The arm of a small inspection robot turns ±90° on a fixed column. You have the rotating plate that joins the two. The datum is the column's axis at its top face, with y to the rear; your top face must be level with it.

- Column: a 20 mm neck up to z 0. Below it a 6805 bearing (25 × 37 × 7 mm) has its lower face at z −12. A 46 mm body begins at z −13.
- Two arm cheeks stand on your top face, with M3 screws at x ±23, y ±13, ending at z −4.
- A servo stands on four 6 mm pillars, with M3 screws at x ±5, y −14 and y 34, ending at z −4.5.

The outstretched arm tips the plate forward with 1.7 N m; the servo turns it with up to 2.45 N m. No screw may touch the bearing's fixed inner ring. Drips and grit; 100 a year.

The plate must hold a bearing true and give eight screws a thread, so I mill it from 6061-T6. Outline, bearing seat and holes are cut from below in one set-up, which keeps the seat square to the plate.

The plate is 4 mm thick and 62 mm across, enough for the cheeks' screws. A tail 22 mm wide runs back to y 40 for the rear pillars, with 6 mm fillets where it leaves the disc. All eight holes are tapped M3 through the 4 mm, so no nuts are needed underneath.

A 46 mm boss reaches down to z −12, 1 mm above the column's body. Its 36.98 mm seat grips the bearing's outer ring. Above the seat, a 33 mm relief 1 mm deep keeps the plate off the inner ring and leaves the front pillars' screws 0.5 mm clear. The 22 mm centre hole clears the neck by 1 mm all round. That gap also lets drips and grit down on to the bearing, and nothing in the plate keeps them out. They would get among the balls of a plain 6805, so I fit the sealed 6805-2RS, which is the same 25 × 37 × 7 mm and needs no other seat. Its rubber seals rub on the inner ring, but their drag is slight beside the servo's 2.45 N m.

The part in build123d (millimetres):

```python
"""Turntable. Its origin is on the top face; the base bearing sits in the boss underneath."""

from collections import namedtuple
from build123d import *

SHEET = 2
CHAMFER = 0.3  # lead-in of turned ends and bores
PRESS = 0.02
Servo = namedtuple("Servo", "length width nose depth tab top span holes boss spline teeth horn face circle screw")
STANDARD = Servo(40.5, 20, 10.25, 29.5, 2.5, 9, 54.5, (48, 10), 13, 5.9, 25, 20, 15.5, 14, 3)
BASE_BEARING = (25, 37, 7)  # 6805-2RS: sealed, since drips and grit reach it
PEDESTAL_D = 46
TABLE_D, TABLE_T = 62, 4
TABLE_TAIL, TABLE_TAIL_W, TABLE_BORE, TABLE_RELIEF_D, TABLE_RELIEF = 40, 22, 22, 33, 1
TABLE_H = BASE_BEARING[2] + TABLE_RELIEF + TABLE_T
FOOT_HOLES = (46, 26)
UP, DOWN = (Align.CENTER, Align.CENTER, Align.MIN), (Align.CENTER, Align.CENTER, Align.MAX)


def grid(w, h, x=0, y=0):
    """The corners of a rectangle, or the ends of a line if one side is 0."""
    return sorted({(x + i * w / 2, y + j * h / 2) for i in (-1, 1) for j in (-1, 1)})


def servo_middle(servo):
    return servo.length / 2 - servo.nose


def tab_holes(servo):
    return grid(*servo.holes, servo_middle(servo))


def pierce(plane, d, spots, depth=SHEET):
    """Round holes from the plane into the piece."""
    with BuildSketch(plane) as holes:
        with Locations(*spots):
            Circle(d / 2)
    extrude(holes.sketch, amount=depth, mode=Mode.SUBTRACT)


def rims(part, r, z):
    """The circular edges of that radius at that height."""
    return [e for e in part.edges().filter_by(GeomType.CIRCLE) if abs(e.radius - r) < 0.001 and abs(e.arc_center.Z - z) < 0.001]


BASE_SERVO_SCREWS = [(y, x) for x, y in tab_holes(STANDARD)]

outside, width = BASE_BEARING[1] - PRESS, BASE_BEARING[2]
with BuildPart() as table:
    with BuildSketch() as outline:
        Circle(TABLE_D / 2)
        RectangleRounded(TABLE_TAIL_W, TABLE_TAIL, 4, align=(Align.CENTER, Align.MIN))
        fillet([v for v in outline.vertices() if abs(Vector(v).length - TABLE_D / 2) < 0.01 and v.Y > 1], 6)
    extrude(amount=-TABLE_T)
    Cylinder(PEDESTAL_D / 2, TABLE_H, align=DOWN)
    with Locations((0, 0, -TABLE_H)):
        Cylinder(outside / 2, width, align=UP, mode=Mode.SUBTRACT)
        Cylinder(TABLE_RELIEF_D / 2, width + TABLE_RELIEF, align=UP, mode=Mode.SUBTRACT)
    Hole(TABLE_BORE / 2)
    chamfer(rims(table, outside / 2, -TABLE_H), CHAMFER)
    pierce(Plane.XY.offset(-TABLE_T), 3, grid(*FOOT_HOLES) + BASE_SERVO_SCREWS, TABLE_T)  # M3

result = table.part
```
